The left shin of a small robot needs an outer shell that gives the leg its bulk and hides its structure. Measured up from the ankle axis and outward from the robot's middle, it fits over a bar 24 mm wide with round ends centred at 0 and 65 mm, lying from 59 to 68 mm out, its outer edge bevelled at 45° from 75 mm up to the top, with tapping-screw holes 33 and 50 mm up; a plate 43.4 × 44.6 mm, centred 45 mm up, later hides the screws. The foot's side is 71 mm out and its top 23.3 mm up, with a round roll ahead of the ankle ending 63.5 mm out, and the shin leans 17° forward and 33° back over it; the hip housing comes within 19.8 mm of the knee axis, which is 65 mm up and where the shin bends 45° back and 20° forward from the thigh's line. A 2 mm setting pin must reach the thigh 16.5 mm behind the leg's line, 45 mm up. Loads are knocks only, for 2 pieces a year.

A shell that takes only knocks can be lightly filled PLA. It prints on its outer face with the groove for the bar upward, and only the stepped crown needs support. The groove clears the bar by 0.2 mm a side and leaves 5.2 mm of plastic outside it for the two screws.

Below, an arch is cut from the inner side and leaves a skirt 1.2 mm thick, from 72 to 73.2 mm out. It passes outside the foot with a 1 mm gap as the shin leans. A sloping relief clears the end of the foot's roll.

Above, the crown's corners lie √(12.5² + 14²) = 18.8 mm from the knee axis, which passes the hip housing by about 1 mm. The slopes beside them run out to √(23.7² + 4.7²) = 24.2 mm, and clear it only because the knee stops at 45°: there the rear slope passes by 0.7 mm, the least gap. A 2.2 mm hole takes the setting pin, and a notch in the outer face lets a screwdriver lift the plate.

The model, in build123d:

```python
"""Shin armour left."""

import functools
import math
from build123d import *

SHIN_L = 65
PLAY = 0.2
CLEAR_D = 3.4
PRY_W, PRY_DEPTH, PRY_REACH = 4, 1.5, 2.5  # a small screwdriver gets under what is hot-glued over screws
SETTING_D = 2.2  # two such holes take a 2 mm pin when their joint stands at zero
POCKET_PLAY = 0.3
KNEE_SETTING = (16.5, -20)  # from the knee axis, through armour and thigh
ARMOUR_SKIRT, ARMOUR_OUT, ARMOUR_TOP = 72, 73.2, 79
SHIN_IN = 59
LINK_OUT = 68
LINK_R = 12
LINK_BROW = [(LINK_OUT, SHIN_L + 10), (LINK_OUT, ARMOUR_TOP), (LINK_OUT - 4, ARMOUR_TOP)]  # bevel under the armour's crown
ARMOUR_HALF = [(12.5, ARMOUR_TOP), (23.7, 69.7), (26.4, 50), (33.3, 44.8), (31, 22.7)]
ARMOUR_LUG = [(-23, 17.8), (-13, 22.7)]
ARMOUR_ARCH = [(-13, 22.7), (-4, 25.4), (12, 28.2), (26, 34.6), (35, 34.6), (35, 15), (-13, 15)]
ARMOUR_RELIEF = [(-13, 22.7), (-23, 20.8), (-31.4, 25.9), (-33, 15), (-13, 15)]
ARMOUR_CROWN = [(ARMOUR_OUT, 67.5), (ARMOUR_SKIRT, 68.5), (70.2, 69), (69.4, 70), (69.4, 75), (68.4, ARMOUR_TOP), (ARMOUR_OUT, ARMOUR_TOP)]
ARMOUR_CHEEK, CHEEK_BEVEL = [(26.5, 50.5), (22.5, 55), (22.5, 67.5), (20.5, 70), (17, ARMOUR_TOP)], (10, 5)  # bevel beside the plate: its line on the outer face; depth and width
ARMOUR_SCREWS = [(0, 33), (0, 50)]
PLATE_PRY_Z = 58
PLATE_BASE = (43.4, 44.6)
SUB = Mode.SUBTRACT


def side(x):
    """Coordinates (y, z); extrudes toward +x."""
    return Plane.YZ.offset(x)


def front(y):
    """Coordinates (x, z); extrudes toward -y."""
    return Plane.XZ.offset(-y)


def outline(plane, points, inset=0):
    with BuildSketch(plane) as sketch:
        Polygon(*points, align=None)
        if inset:
            offset(amount=-inset, kind=Kind.INTERSECTION)
    return sketch.sketch


def plates(plane, w, h, at=((0, 0),), r=0):
    with BuildSketch(plane) as sketch:
        with Locations(*at):
            RectangleRounded(w, h, r) if r else Rectangle(w, h)
    return sketch.sketch


def discs(plane, d, at=((0, 0),)):
    with BuildSketch(plane) as sketch:
        with Locations(*at):
            Circle(d / 2)
    return sketch.sketch


@functools.cache
def make_shin_armour_left():
    profile = [*ARMOUR_HALF, *ARMOUR_LUG[::-1], *[(-y, z) for y, z in ARMOUR_HALF[::-1]]]
    with BuildPart() as armour:
        extrude(outline(side(SHIN_IN), profile), ARMOUR_OUT - SHIN_IN)
        flanks = [e for e in armour.faces().sort_by(Axis.X)[-1].edges() if abs(e.center().Y) > 15 and e.center().Z > 19]
        chamfer(flanks, ARMOUR_OUT - ARMOUR_SKIRT)
        extrude(outline(front(0), ARMOUR_CROWN), 40, both=True, mode=SUB)
        for s in (-1, 1):
            cheek = [*ARMOUR_CHEEK, (40, ARMOUR_TOP), (40, ARMOUR_CHEEK[0][1])]
            extrude(outline(side(ARMOUR_OUT), [(s * y, z) for y, z in cheek]), math.hypot(*CHEEK_BEVEL), dir=(-CHEEK_BEVEL[0], s * CHEEK_BEVEL[1], 0), mode=SUB)
        # arch over the foot and relief over the end of its roll
        extrude(outline(side(SHIN_IN), ARMOUR_ARCH), ARMOUR_SKIRT - SHIN_IN, mode=SUB)
        loft([outline(side(SHIN_IN), ARMOUR_RELIEF), outline(side(SHIN_IN + 6), [(y, z - 3) for y, z in ARMOUR_RELIEF])], ruled=True, mode=SUB)
        # groove for the link
        with BuildPart(mode=SUB):
            with BuildSketch(side(SHIN_IN)):
                SlotCenterPoint((0, SHIN_L / 2), (0, SHIN_L), 2 * (LINK_R + PLAY))
            extrude(amount=LINK_OUT - SHIN_IN)
            extrude(outline(front(0), [(x, z + POCKET_PLAY) for x, z in LINK_BROW]), 2 * LINK_R, both=True, mode=SUB)
        extrude(discs(side(LINK_OUT), CLEAR_D, ARMOUR_SCREWS), ARMOUR_OUT - LINK_OUT, mode=SUB)
        # setting hole of the knee under the plate, and notch to prise the plate off
        extrude(discs(side(SHIN_IN), SETTING_D, [(KNEE_SETTING[0], SHIN_L + KNEE_SETTING[1])]), ARMOUR_OUT - SHIN_IN, mode=SUB)
        extrude(plates(side(ARMOUR_OUT), 2 * PRY_REACH, PRY_W, [(PLATE_BASE[0] / 2, PLATE_PRY_Z)]), -PRY_DEPTH, mode=SUB)
    return armour.part


result = make_shin_armour_left()
```
